A model submarine of 530 kg stands on chocks ashore, or hangs in slings, under its frames. At the bottom centre line its thin plastic skin isn't backed by the frame itself: a flat steel keel rail, 80 wide, runs between them. Fill that gap, so that the skin isn't pushed in.

From the hull's axis, the rail's underside is 265 down and the skin's inside is a round of 274.5 to 274.8 radius. The frame is 50 long; its own underside is a flat, 255 down and 203 wide. An M8 countersunk screw sits flush in the rail at the middle of each frame, and its head, 18 across, must stay in reach with the piece in place.

Reckon with the whole weight on two frames. The space floods with fresh water. Four a year.

The gap is a shallow segment: flat on top, round below, 9.4 mm high in the middle and 6.5 at the edges of the rail. For four a year I print it in PA12 powder, which gives the curved face without a fixture or a form cutter.

It takes the rail's full 80 mm and the frame's full 50, for the most bearing area. With half the weight on one pad, 2.6 kN over 3690 mm² is 0.7 MPa, which nylon carries easily.

Beside the rail the skin stays unbacked for 61 mm on each side, up to the frame's round rim. A sling under half the weight presses there with 1300 N / 280 mm = 4.6 N/mm. Over a span of 64 mm, in plastic 50 wide and 5.5 thick, that bends the skin at 9 MPa, which it bears. A chock must bear on the pad or on the frame's rim, not only on the skin between them.

The underside has a 274.42 radius, which leaves 0.08 to the skin on paper. But the print strays by about 0.3 and the glue adds about 0.1, so as printed the pad can hold the skin off its frame by about 0.3. Once pad and frame are on the rail, the round face must be sanded until a template of 274.4 radius rests on the frame's rim on both sides. A 20 mm hole leaves the screw's head open to a key. There are no screws of its own; it is bonded to the rail, and the load only presses it on.

The part in build123d (millimetres):

```python
"""Keel pad. Backs the skin under a frame, where the hull lies on chocks or in slings.

The origin is on the hull's axis at the middle of the frame; y is up, and z runs along the hull.
"""

from build123d import *

HULL_R = 280  # the hull under water is round
SKIN_PLAY = 0.08
LAND = 5.5
FRAME_DEPTH = LAND + SKIN_PLAY
FRAME_T = 50
KEEL_W = 80
KEEL_T = 10
KEEL_Z = -255
TO_Y = Rot(-90, 0, 0)


def drilled(places, d, depth):
    with Locations(*places):
        Hole(d / 2, depth)


with BuildPart() as pad:
    with BuildSketch():
        Circle(HULL_R - FRAME_DEPTH)
        with Locations((0, KEEL_Z - KEEL_T)):
            Rectangle(KEEL_W, KEEL_T, align=(Align.CENTER, Align.MAX), mode=Mode.INTERSECT)
    extrude(amount=FRAME_T / 2, both=True)
    drilled([Pos(0, KEEL_Z - KEEL_T) * TO_Y], 20, KEEL_T)

result = pad.part
```
